The elbow of a welding robot turns in two taper roller bearings, one in each fork cheek. Each needs a cap that holds its outer ring, lets us set the preload with shims, and keeps spatter out.

All depths run inward from the cheek's machined face, which is round and 102 mm across. The bearing bore is 55 mm. The outer ring's face lies 8 mm deep, and so does the end of the 30 mm shaft, which turns against the cheek. Three M5 threads stand on an 82 mm circle.

At the drive's peak a bearing pushes outward with about 1.6 kN. Hoses may brush over the outside, so nothing should catch them. 600 a year.

The cap is a stepped disc, so I turn it from 6061-T6 and mill only the screw holes.

Its spigot, 54.96 mm across and 8.5 mm long, reaches the outer ring with about 0.5 mm of shims under the flange. They set the preload, and a thinner pack gives more. The ring lies just 8 mm deep, so with a spigot of 8 mm any shim would lift it off the ring and leave the bearing loose. The spigot is hollowed to 47 mm over 5.5 mm, so it touches the outer ring only, with a face 3 mm wide between its chamfers, and stays 5.5 mm away from the turning shaft.

The flange is 102 mm across, as wide as the cheek's face, and 4 mm thick. Over the bearing the floor is 7 mm thick. There is no hole in the middle, so spatter has no way in.

Three countersunk M5 screws lie flush and leave nothing for a hose to catch on. At the peak each carries 1.6 / 3 = 0.53 kN.

The model, in build123d:

```python
"""Elbow cap. Z = 0 is the flange's seat on its shims, and Z runs outward, so depths are negative."""

from collections import namedtuple
from math import acos, cos, radians, sin, tan
from build123d import *

EDGE = 0.5                  # lead-in on turned edges
SLIP = 0.04                 # play of a pilot, taken off the spigot
PITCH = {3: 0.5, 4: 0.7, 5: 0.8, 6: 1.0, 8: 1.25, 10: 1.5, 12: 1.75}
CLEARANCE = {3: 3.4, 4: 4.5, 5: 5.5, 6: 6.6, 8: 9, 10: 11, 12: 13.5}
SINK = 2.24                 # ISO 10642 head, in diameters


def up(z, x=0, y=0):
    return Plane((x, y, z), (1, 0, 0), (0, 0, 1))


def polar(radius, angle):
    return radius * cos(radians(angle)), radius * sin(radians(angle))


def circle_of(diameter, count, start=0):
    return [polar(diameter / 2, start + 360 * k / count) for k in range(count)]


def outline(shape):
    """A face from a diameter, (outer, inner) diameters, or corners (x, y[, radius]); (x, y, "arc") lies on an arc between its neighbours."""
    if isinstance(shape, (int, float)):
        return Face(Wire.make_circle(shape / 2))
    if isinstance(shape, tuple):
        return Face(Wire.make_circle(shape[0] / 2), [Wire.make_circle(shape[1] / 2)])
    points = []
    for k, (x, y, *more) in enumerate(shape):
        here = Vector(x, y)
        if not more or not more[0] or more[0] == "arc":
            points.append((here, bool(more) and more[0] == "arc"))
            continue
        a, b = ((Vector(*shape[j % len(shape)][:2]) - here).normalized() for j in (k - 1, k + 1))
        half = acos(a.dot(b)) / 2
        leg, rise = more[0] / tan(half), more[0] / sin(half) - more[0]
        points += [(here + a * leg, False), (here + (a + b).normalized() * rise, True), (here + b * leg, False)]
    edges = []
    for k, (here, on_arc) in enumerate(points):
        after, next_on_arc = points[(k + 1) % len(points)]
        if on_arc:
            edges.append(Edge.make_three_point_arc(points[k - 1][0], here, after))
        elif not next_on_arc and (after - here).length > 1e-6:
            edges.append(Edge.make_line(here, after))
    face = Face(Wire(edges))
    return face if face.normal_at().Z > 0 else -face


def prism(plane, shape, height):
    """The outline on that plane, raised along its normal."""
    return Solid.extrude(plane * outline(shape), plane.z_dir * height)


def revolved(profile, angle=360):
    """Corners (radius, z) turned about Z."""
    return Solid.revolve(Plane.XZ * outline(profile), angle, Axis.Z)


def turned(outside, inside=()):
    """The half section of a turned piece from its steps (diameter, from, to), with a lead-in on every outer corner."""
    def flank(steps):
        return list(dict.fromkeys((d / 2, z) for d, z0, z1 in steps for z in (z0, z1)))
    bottom, top = outside[0][1], outside[-1][2]
    bore = flank(inside)
    if not inside or inside[0][1] > bottom:
        bore = [(0, bottom), *([(0, inside[0][1])] if inside else []), *bore]
    if not inside or inside[-1][2] < top:
        bore = [*bore, *([(0, inside[-1][2])] if inside else []), (0, top)]
    loop, profile = [*flank(outside), *bore[::-1]], []
    for k, (r, z) in enumerate(loop):
        a, b = Vector(r, z) - Vector(*loop[k - 1]), Vector(*loop[(k + 1) % len(loop)]) - Vector(r, z)
        if r and min(a.length, b.length) > 2.2 * EDGE and a.normalized().cross(b.normalized()).Z > 0.99:
            profile += [tuple(Vector(r, z) + step.normalized() * EDGE)[:2] for step in (-a, b)]
        else:
            profile.append((r, z))
    return profile


Cut = namedtuple("Cut", "kind name plane size depth through", defaults=[False])


def cuts(kind, name, plane, points, size, depth, through=False):
    return [Cut(kind, name, Plane(plane.from_local_coords((x, y, 0)), plane.x_dir, plane.z_dir), size, depth, through) for x, y in points]


def drilled(name, plane, points, diameter, depth, through=True):
    return cuts("drill", name, plane, points, diameter, depth, through)


def countersunk(name, plane, points, size, depth):
    return drilled(name, plane, points, CLEARANCE[size], depth) + cuts("sink", name, plane, points, SINK * size, SINK * size / 2)


def pilot_depth(cut):
    """How deep the full diameter is drilled under a blind thread or reamed hole."""
    return cut.depth + (2 * PITCH[cut.size] if cut.kind == "tap" else 1)


def cutter(cut):
    """The metal that a feature takes away."""
    if cut.kind in ("pocket", "counterbore", "groove"):
        return prism(cut.plane, cut.size, -cut.depth)
    r, deep = cut.size / 2, cut.depth
    if cut.kind == "sink":
        profile = [(0, 0), (r, 0), (0, -r)]
    elif cut.kind == "seat":
        profile = [(0, 0), (r + EDGE, 0), (r, -EDGE), (r, -deep), (0, -deep)]
    elif cut.through:
        profile = [(0, 0), (r, 0), (r, -deep), (0, -deep)]
    elif cut.kind == "drill":
        profile = [(0, 0), (r, 0), (r, -deep), (0, -deep - r * tan(radians(31)))]
    else:
        core, floor = r - (PITCH[cut.size] / 2 if cut.kind == "tap" else 0.1), -pilot_depth(cut)
        profile = [(0, 0), (r, 0), (r, -deep), (core, -deep), (core, floor), (0, floor - core * tan(radians(20)))]
    return revolved(profile).moved(Location(cut.plane))


def machine(features):
    """Takes the features off the part that is being built: faces and pockets, then seats, then holes."""
    for kinds in (("pocket",), ("seat",), ("drill", "tap", "ream"), ("counterbore", "sink", "groove")):
        if tools := [cutter(c) for c in features if c.kind in kinds]:
            add(tools, mode=Mode.SUBTRACT)


CAP_BOLTS = circle_of(82, 3, 90)
SPIGOT = 8 + 0.5            # the outer ring's depth, and the shims under the flange
ELBOW_CAP = turned([(55 - SLIP, -SPIGOT, 0), (102, 0, 4)], [(47, -SPIGOT, -3)])
ELBOW_CAP_CUTS = countersunk("screws", up(4), CAP_BOLTS, 5, 4)
profile = ELBOW_CAP
features = ELBOW_CAP_CUTS

with BuildPart() as piece:
    with BuildSketch(Plane.XZ):
        add(outline(profile))
    revolve(axis=Axis.Z)
    machine(features)

result = piece.part
```
